Under the grinder of a pepper mill, something has to keep the fixed burr up in its pocket while ground pepper falls through. Measure down from the burr's lower face.

- The fixed burr is 26.9 mm across, with an opening of 21.6 mm.
- The turning burr inside it is 21 mm across. At its finest setting its lowest face is 0.6 mm down, and it must be able to drop 2.4 mm more.
- There it lands on a steel bar, 2 mm thick and 9 mm wide, which bears against the underside of your part.
- Two 2.5 × 12 mm tapping screws, at radius 17.5 mm on opposite sides, pass up through bar and part into the mill's base. They need at least 6 mm of bite.

The recess around it is 55 mm across. The spring behind the turning burr presses 10 N on the bar. Everything is dry and in contact with food. We build 20,000 mills a year, with one of these in each.

The height is settled by the stop: 0.6 + 2.4 = 3.0 mm puts the bar exactly where the turning burr should land. Screws 12 mm long then keep 12 − 3 − 2 = 7 mm of bite.

The rest is a flat ring, 44 mm across, injection moulded in food-contact ABS. The load is light and the bar takes the landing, so metal would gain nothing.

The bore is 24.8 mm. It overlaps the fixed burr's edge by about 1 mm, enough to hold it up, and leaves 1.9 mm beside the turning burr for the grounds to fall.

Two 2.8 mm holes clear the screws. The faces are alike apart from 0.03 mm of draft on the radius, so the ring works either way up and can't be fitted wrongly.

The part in CadQuery (millimetres):

```python
"""Burr ring. Z points up from its lower face, which lies on the bar; the fixed burr's lower face is at Z = 3."""

from math import radians, tan
import cadquery as cq

DRAFT = 0.6
LAND = 0.6
FINE, COARSE = 0.8, 1.6  # the inner burr's lift and drop, for a gap of 0 to 1.2 between the tips
RING_R, OUTLET_R, RING_SCREW_R = 22, 12.4, 17.5
SCREW_HOLE = 2.8
RING_H = FINE + COARSE + LAND
SLOPE = tan(radians(DRAFT))

ring = (
    cq.Workplane("XZ")
    .polyline([
        (OUTLET_R, 0),
        (RING_R, 0),
        (RING_R - RING_H * SLOPE, RING_H),
        (OUTLET_R, RING_H),
    ])
    .close()
    .revolve(360, (0, 0), (0, 1))
    .faces(">Z")
    .workplane(origin=(0, 0, 0))
    .polarArray(RING_SCREW_R, 0, 360, 2)
    .hole(SCREW_HOLE)
)

result = ring
```
